A robot vacuum's right drive wheel hangs on a swinging gearbox, and this is its case, 100,000 a year. From the wheel's axle (x forward, y up, z outward from the case's inner face), it turns on a 3 mm pin at (60, −15), held in walls on both sides; it carries a motor with a 6.2 mm boss at (52, 6), gear pins of 2 mm at (41.9, −5.1) and (22.8, 0), and an 11 mm bush, 6 long, on the axle. The wheel runs from z −1 to −21, an outer wall stands at z 16.7, and a roof 21.2 above the axle stops the upward swing, with a slot for a lever; the slot's end stops the drop at 23.5°, and just before it the lever's tip, at (62, 33.5) with the wheel up, trips a switch; a spring hooks on at (56, 27), z 6.5, and pulls rearward with 9.7 N, while the wheel carries 16 N and up to 0.5 N m.

Making the case itself the swing arm saves a separate lever and keeps the gear centres in one piece. It is an ABS moulding: a tub 11.6 mm deep with a 2 mm floor and walls of 1.7 to 2 mm.

The pivot tube is 26.3 mm long, so that the overhung wheel cannot twist the arm much on its pin. Its bore is cored small from both ends and drilled through to 3.1 mm, which keeps it straight. Two ribs tie the tube to the gears and motor.

The bush is pressed into a 10.92 mm bore against a shoulder. A horn rises through the roof's slot to the spring peg, 4.2 mm thick, and ends in the finger that trips the switch. The spring bends the peg at its root with 9.7 × 4.5 = 44 N mm, about 7 MPa, low enough for a lasting load. A lip keeps the hook on, and a window under the lip lets the mould form it without a slide.

CAD program (CadQuery, mm):

```python
"""Right gear case."""

import math
import cadquery as cq

DRAFT = 0.6
DEEP_DRAFT = 0.52  # the screws' pilot holes
SLOPE = math.tan(math.radians(DRAFT))
DEEP_SLOPE = math.tan(math.radians(DEEP_DRAFT))
LEAD_IN = 0.3
SMALL = dict(boss=4.6, pilot=1.75)  # tapping screw 2.2
X_GEAR_CASE = 126.5
ARM_PIVOT = (-60, -15)
PIVOT_BORE = 3.1
ARM_HOOK = (-56, 27)
ARM_FINGER = (-62, 33.5)
SPRING_PEG = 4.2
PEG_LIP = dict(reach=2.8, width=2.4, thick=1.5)  # it keeps the spring's hook on the peg
Z_HORN_PEG = 9.6
CASE_FLOOR = 2
CASE_DEPTH = 11.6
COVER_SPIGOT = 0.8  # the screw bosses enter the cover: the first locates it, the second clocks it, and the third stands free
Z_BUSH_SEAT, Z_BUSH_SHOULDER = -2, 1
Z_PIN_BOSS = (1.3, 4)  # floor of a gear pin's hole, and top of its boss
GEAR_GATE = dict(groove=(4.5, 9.2), depth=0.6)  # a gear on a pin is gated outside its thrust face, and the vestige runs in a groove
FIRST = (0.5, 12, 48)  # module, pinion, wheel
SECOND = (0.6, 12, 54)
THIRD = (0.8, 12, 45)
WHEEL_MOTOR = (-52, 6)
WHEEL_CASE_SCREWS = [(-10.5, -18.9), (-38, 13.8), (21.8, 0)]
CARRIER = dict(x1=143.2)


def polar(r, angle, centre=(0, 0)):
    return centre[0] + r * math.cos(math.radians(angle)), centre[1] + r * math.sin(math.radians(angle))


def heading(a, b):
    return math.degrees(math.atan2(b[1] - a[1], b[0] - a[0]))


def meet(a, ra, b, rb):
    """The point ra from a and rb from b, to the left of the line from a to b."""
    d = math.dist(a, b)
    return polar(ra, heading(a, b) + math.degrees(math.acos((ra * ra + d * d - rb * rb) / (2 * ra * d))), a)


def band(z, *circles):
    """The outline of a band stretched round circles (x, y, r)."""
    reach = lambda c, angle: c[0] * math.cos(angle) + c[1] * math.sin(angle) + c[2]
    touched = [max(circles, key=lambda c: reach(c, math.radians(k / 2 + 0.1))) for k in range(720)]
    ring = [c for k, c in enumerate(touched) if c != touched[k - 1]]
    runs = [(a, b, heading(a, b) - math.degrees(math.acos((a[2] - b[2]) / math.dist(a[:2], b[:2])))) for a, b in zip(ring, ring[1:] + ring[:1])]
    first, _, out = runs[0]
    outline = cq.Workplane("XY", origin=(0, 0, z)).moveTo(*polar(first[2], out, first))
    for (_, b, out), (_, _, on) in zip(runs, runs[1:] + runs[:1]):
        start, middle, end = (polar(b[2], out + share * ((on - out) % 360), b) for share in (0, 0.5, 1))
        outline = outline.lineTo(*start).threePointArc(middle, end)
    return outline.close()


def discs(d, points, start, end, draft=0):
    """Round prisms that have their diameter at start and narrow toward end."""
    return cq.Workplane("XY", origin=(0, 0, start)).pushPoints(points).circle(d / 2).extrude(end - start, taper=draft)


def rib(a, b, width, start, end, draft):
    """A strip of that width along the line from a to b."""
    length = math.dist(a, b)
    return (
        cq.Workplane("XY", origin=(*a, start))
        .transformed(rotate=(0, 0, heading(a, b)))
        .moveTo(length / 2, 0)
        .rect(length, width)
        .extrude(end - start, taper=draft)
    )


def bores(d, points, mouth, floor, slope=0):
    """Round holes along z, each with a lead-in at its mouth."""
    r, inward = d / 2, math.copysign(LEAD_IN, floor - mouth)
    cutter = (
        cq.Workplane("XZ")
        .polyline([(0, mouth), (r + LEAD_IN, mouth), (r, mouth + inward), (r - slope * abs(floor - mouth), floor), (0, floor)])
        .close()
        .revolve(360, (0, 0, 0), (0, 1, 0))
        .val()
    )
    return cq.Workplane("XY").pushPoints(points).eachpoint(lambda place: cutter.moved(place), combine=False)


def centres(module, *counts):
    return module * sum(counts) / 2


def tip_radius(module, count):
    return module * (count / 2 + 1)


WHEEL_SECOND = (-centres(*THIRD), 0)
WHEEL_FIRST = meet(WHEEL_SECOND, centres(*SECOND), WHEEL_MOTOR, centres(*FIRST))
WHEEL_PINS = [WHEEL_FIRST, WHEEL_SECOND]
WHEEL_MOTOR_SCREWS = [polar(8.5, heading(WHEEL_MOTOR, WHEEL_FIRST) + turn, WHEEL_MOTOR) for turn in (90, -90)]  # 370 motor: M3, 17 apart
Z_PIVOT_TUBE = (-10, CARRIER["x1"] - X_GEAR_CASE - 0.4)


def gear_rooms(motor, motor_r, *gears):
    return [(*motor, motor_r), *((*at, tip_radius(module, count) + 0.5) for at, module, count in gears)]


WHEEL_ROOMS = gear_rooms(WHEEL_MOTOR, 11.9, (WHEEL_FIRST, FIRST[0], FIRST[2]), (WHEEL_SECOND, SECOND[0], SECOND[2]), ((0, 0), THIRD[0], THIRD[2]))


def case_outline(z, rooms, screws, grow):
    return band(z, *((x, y, r + grow) for x, y, r in rooms), *((x, y, 1.1 + grow) for x, y in screws))


def gear_case(case, rooms, screws, pins, motor, motor_boss, motor_screws, screw_hole, bush_end):
    """The tub: wall, cover bosses, pin holes, bush seat and motor face."""
    boss_top = CASE_DEPTH + COVER_SPIGOT
    boss_root = SMALL["boss"] + 2 * SLOPE * (boss_top - CASE_FLOOR)
    return (
        case.union(case_outline(0, rooms, screws, 1.9).extrude(CASE_DEPTH, taper=1))
        .cut(case_outline(CASE_DEPTH, rooms, screws, 0).extrude(CASE_FLOOR - CASE_DEPTH, taper=1))
        # Bosses for tapping screws, each with its pilot hole and a lead-in.
        .union(discs(boss_root, screws, CASE_FLOOR, boss_top, DRAFT))
        .cut(bores(SMALL["pilot"], screws, boss_top, boss_top - 7, DEEP_SLOPE))
        .union(discs(15, [(0, 0)], 0, bush_end, 1))
        .cut(discs(11.8, [(0, 0)], bush_end, Z_BUSH_SEAT, 2))
        .cut(bores(10.92, [(0, 0)], Z_BUSH_SEAT, Z_BUSH_SHOULDER))
        .cut(discs(8.3, [(0, 0)], Z_BUSH_SHOULDER, CASE_FLOOR))
        .cut(bores(motor_boss + 0.1, [motor], 0, CASE_FLOOR))
        .union(discs(4.5, pins, CASE_FLOOR, Z_PIN_BOSS[1]))
        .cut(bores(2.05, pins, *Z_PIN_BOSS[::-1]))
        .cut(discs(screw_hole, motor_screws, 0, CASE_FLOOR))
    )


def gate_grooves(pins, face, way):
    inner, outer = GEAR_GATE["groove"]
    end = face + way * GEAR_GATE["depth"]
    return discs(outer, pins, face, end).cut(discs(inner, pins, face, end))


def horn_window():
    """The mould reaches the underside of a peg's lip through it."""
    near, far = 1.55, PEG_LIP["reach"] + 0.5
    return (
        cq.Workplane("XY", origin=(*ARM_HOOK, 0))
        .moveTo(-(near + far) / 2, 0)
        .rect(far - near, PEG_LIP["width"] + 0.8)
        .extrude(Z_HORN_PEG - PEG_LIP["thick"], taper=DRAFT)
    )


def peg_lip():
    return (
        cq.Workplane("XY", origin=(*ARM_HOOK, Z_HORN_PEG - PEG_LIP["thick"]))
        .moveTo(-PEG_LIP["reach"] / 2, 0)
        .rect(PEG_LIP["reach"], PEG_LIP["width"])
        .extrude(PEG_LIP["thick"])
        .edges("|Z")
        .fillet(0.6)
    )


def make_left_gear_case():
    """It is the wheel's swing arm: a tube for the pivot shaft, and a horn for the spring."""
    case = band(0, (*ARM_FINGER, 2.5), (*ARM_HOOK, 4), (*WHEEL_MOTOR, 8)).extrude(CASE_FLOOR, taper=2)
    case = case.union(band(0, (*ARM_PIVOT, 4), (*WHEEL_MOTOR, 10), (*WHEEL_FIRST, 10)).extrude(CASE_FLOOR, taper=2))
    for end in (WHEEL_FIRST, WHEEL_MOTOR):
        case = case.union(rib(ARM_PIVOT, end, 2.6, CASE_FLOOR, CASE_DEPTH, 1))
    case = gear_case(case, WHEEL_ROOMS, WHEEL_CASE_SCREWS, WHEEL_PINS, WHEEL_MOTOR, 6.2, WHEEL_MOTOR_SCREWS, 3.2, -6)
    case = case.cut(gate_grooves(WHEEL_PINS, CASE_FLOOR, -1))
    for end in Z_PIVOT_TUBE:
        case = case.union(discs(7.4, [ARM_PIVOT], 0, end, 1))
    return (
        case.cut(bores(PIVOT_BORE, [ARM_PIVOT], *Z_PIVOT_TUBE[::-1]))
        .union(discs(SPRING_PEG, [ARM_HOOK], CASE_FLOOR, Z_HORN_PEG, DRAFT))
        .union(peg_lip())
        .cut(horn_window())
    )


def make_right_gear_case():
    return make_left_gear_case().mirror("YZ")


result = make_right_gear_case()
```
